- Top of a robot's load deck; 100 a year. Datum: deck centre line and tilt axis, y forward.
- Pan below: x = ±245, y = -245 to 465, 18 mm corners. M5 threads at x = ±236 from y = -230 every 136 mm to 450, and at x = 0, ±118 for y = -236, 456. Widest bay between ribs: 202 mm.
- Payload: 68 kg, shocks of 5 g, on M6 points on a 50 mm grid; a computer box also needs M6 at x = ±212, y = 290, 410.
- Six flush access covers, 120 x 84 x 3 mm, ten M3 screws each: at (±162, -178), (±162, 40), (0, -55), (0, 345).
- M4 fixings for runners: x = ±39, ±213 at y = -118, 110, 240.
- Two fanless units at (±125, 362), M4 at ±40, ±68; they shed heat into the deck.
- Rain and sand; M6 x 6 set screws with thread sealant close the M6 points that are not in use.

Cargo, covers, runners and computers are screwed down from above onto a closed deck, so the plate itself must hold those threads. At 8 mm, 6061-T6 gives M6 a full 8 mm of thread and still leaves 5 mm for M3 under the sunk covers. It also spreads the computers' heat.

In the worst shock the payload pushes with 670 x 5 = 3,350 N. Even if all of it met the middle of the widest bay, away from the openings, the plate would bend by about 0.7 mm.

I mill it from plate, since the pockets have to be flat for their seals. Each is 121 x 85 mm and 3 mm deep, round an 84 x 54 mm opening that a hand tool passes. Eleven M6 points fall on the 50 mm grid where pockets and fixings leave room. Two of them, at (±100, 400), lie under the fanless units, so nine are free for cargo while those are fitted. The eighteen M5 edge screws are countersunk, so loads slide on freely.

CAD program (CadQuery, mm):

```python
"""Deck plate."""

import cadquery as cq


def grid(xs, ys, centre=(0, 0)):
    return [(centre[0] + x, centre[1] + y) for x in xs for y in ys]


def both(*values):
    return [s * v for v in values for s in (-1, 1)]


DECK_HALF = 245
DECK_Y = (-245, 465)
PAN_TOP = 97
DECK_TOP = 105
DECK_SCREWS = grid(both(236), range(-230, 451, 136)) + grid((-118, 0, 118), (-236, 456))
PADS, PAD, PAD_SCREWS = grid(both(162), (-178, 40)) + [(0, -55), (0, 345)], (120, 84), grid(both(17, 52), both(35)) + grid(both(52), (0,))
HARD_POINTS = grid(both(100), (-100, 150, 250, 400)) + grid((0,), (-200, 100, 200))
RELAY_X = 126
RELAY_GAUGE = 87
RUNNER_X, RUNNER_SCREWS = both(RELAY_X - RELAY_GAUGE, RELAY_X + RELAY_GAUGE), (-118, 110, 240)
CASE_SCREWS = grid(both(212), (290, 410))
COMPUTER_AT = (-125, 362)
SWITCH_AT = (125, 362)
CLEARANCE = {3: 3.4, 4: 4.5, 5: 5.5, 6: 6.6, 8: 9, 10: 11}


def unit_screws(centre):
    return grid(both(40), both(68), centre)


thick = DECK_TOP - PAN_TOP
top = cq.Workplane("XY", origin=(0, 0, DECK_TOP))

plate = (
    cq.Workplane("XY", origin=(0, DECK_Y[0], PAN_TOP))
    .box(2 * DECK_HALF, DECK_Y[1] - DECK_Y[0], thick, centered=(True, False, False))
    .edges("|Z")
    .fillet(18)
)
seats = top.pushPoints(PADS).rect(PAD[0] + 1, PAD[1] + 1).extrude(-3).edges("|Z").fillet(7)
windows = top.pushPoints(PADS).rect(84, 54).extrude(-thick).edges("|Z").fillet(10)

result = (
    plate.cut(seats)
    .cut(windows)
    .copyWorkplane(top)
    .pushPoints([(x + a, y + b) for x, y in PADS for a, b in PAD_SCREWS])
    .hole(3)
    .pushPoints(DECK_SCREWS)
    .cskHole(CLEARANCE[5], 2.24 * 5, 90)
    .pushPoints(HARD_POINTS + CASE_SCREWS)
    .hole(6)  # M6: hard points on a 50 mm grid, and the computer box's four screws off it
    .pushPoints(grid(RUNNER_X, RUNNER_SCREWS) + unit_screws(COMPUTER_AT) + unit_screws(SWITCH_AT))
    .hole(4)
)
```
